- Tightens and frees the belt of a yacht's wheel autopilot: half a turn by hand must shift the drive at least 7.5 mm along its arm, and belt pull must then hold it there.
- It sits between the boat's fixed 6 mm clevis pin and the drive's arm. The arm is 5.5 mm thick, with a 20 mm bore.
- The belt pulls with 440 N, in a plane 1.45 mm below the arm's front face.
- On that front face lies a hand lever, 4 mm thick, with stops of its own. It is designed after this part, takes its pattern from it, and is removable. It brings up to 3.9 N m.
- A wave washer, 25.6 × 21.4 mm, pressed to 1.4 mm, gives friction at the arm's back.
- Salt water; greased at assembly.
- 5,000 a year.

A throw of 4.5 mm, ending 15° past centre so that the belt holds it, shifts the drive by 2 × 4.5 × cos 15° = 8.7 mm. Between pin bore and journal 2.3 mm of wall are left.

Acetal slides on pin and arm and doesn't corrode. The 19.75 mm journal runs directly in the arm at about 4 MPa. The pin's bore, 6.1 mm, runs on through a boss into the lever and is 13.7 mm long, so it sees 5 MPa. The belt's plane lies within both journal and bore, so the pull doesn't tip the drive.

A flange of 29 mm lies behind the arm, with a groove for the wave washer. From the front, two 5 mm sockets take the lever's torque and a pilot hole takes one screw.

One mould half forms journal and holes, which keeps them true to each other; the pin's bore is then reamed. Four more cores even out the wall, since a solid block would sink as it cools.

The part in FreeCAD (millimetres):

```python
"""Eccentric."""

import math

import FreeCAD as App
import Part
from FreeCAD import Vector

LEAD_IN = 0.4
ARM_T = 5.5
JOURNAL_D = 19.75
BUSH_D = 29
BUSH_T = 4
BUSH_GAP = 0.2
THROW = 4.5
CLEVIS_HOLE = 6.1
BUSH_SCREW_X = -3.8
PIN_BOSS_D = 8.4
DOG_AT = (-1.3, 5.9)
DOG_D = 5
BUSH_CORES, BUSH_CORE_D, BUSH_FLOOR = [(3.8, 6), (-6.2, 3.3)], 2.8, 2
WAVE_D = 25.6
WAVE_H = 1.4
LEVER_T = 4
DRAFT = 1
PILOT_D = 2.3


def lean(length, angle=DRAFT):
    """How far a drafted wall moves over this length."""
    return length * math.tan(math.radians(angle))


def section(*points):
    """Half section (r, z) of a round piece."""
    corners = [Vector(r, 0, z) for r, z in points]
    return Part.Face(Part.makePolygon(corners + corners[:1]))


def peg(x, y, d, start, end, draft=0.0):
    """A round boss or core pin at x, y, d across at its start and tapering toward its end."""
    base = Vector(x, y, start)
    direction = Vector(0, 0, 1 if end > start else -1)
    length = abs(end - start)
    if draft:
        return Part.makeCone(d / 2, d / 2 - lean(length, draft), length, base, direction)
    return Part.makeCylinder(d / 2, length, base, direction)


face, wave_seat = -ARM_T - BUSH_GAP, -ARM_T - WAVE_H
bush = section((0, face - BUSH_T), (BUSH_D / 2 - 0.1, face - BUSH_T), (BUSH_D / 2, face), (WAVE_D / 2 + 0.3, face), (WAVE_D / 2 + 0.25, wave_seat),
               (JOURNAL_D / 2 + 0.03, wave_seat), (JOURNAL_D / 2 - 0.03, -LEAD_IN), (JOURNAL_D / 2 - 0.03 - LEAD_IN, 0), (0, 0)
               ).revolve(Vector(0, 0, 0), Vector(0, 0, 1), 360)
rim = [e for e in bush.Edges if isinstance(e.Curve, Part.Circle) and abs(e.CenterOfMass.z - (face - BUSH_T)) < 1e-4]
bush = bush.makeFillet(1.2, rim)

# the pin's bore runs on through the lever
bush = bush.fuse(peg(THROW, 0, PIN_BOSS_D, 0, LEVER_T, DRAFT)).removeSplitter()
bush = bush.cut(peg(THROW, 0, CLEVIS_HOLE, LEVER_T, face - BUSH_T))

bush = bush.cut(peg(BUSH_SCREW_X, 0, PILOT_D + 0.2, 0, face - BUSH_T, 0.6))

for (x, y), d in ((DOG_AT, DOG_D), *((spot, BUSH_CORE_D) for spot in BUSH_CORES)):  # sockets for the lever's dogs, and cores that even the wall
    for side in (y, -y):
        bush = bush.cut(peg(x, side, d, 0, face - BUSH_T + BUSH_FLOOR, 0.6))

result = bush
Part.show(result)
```
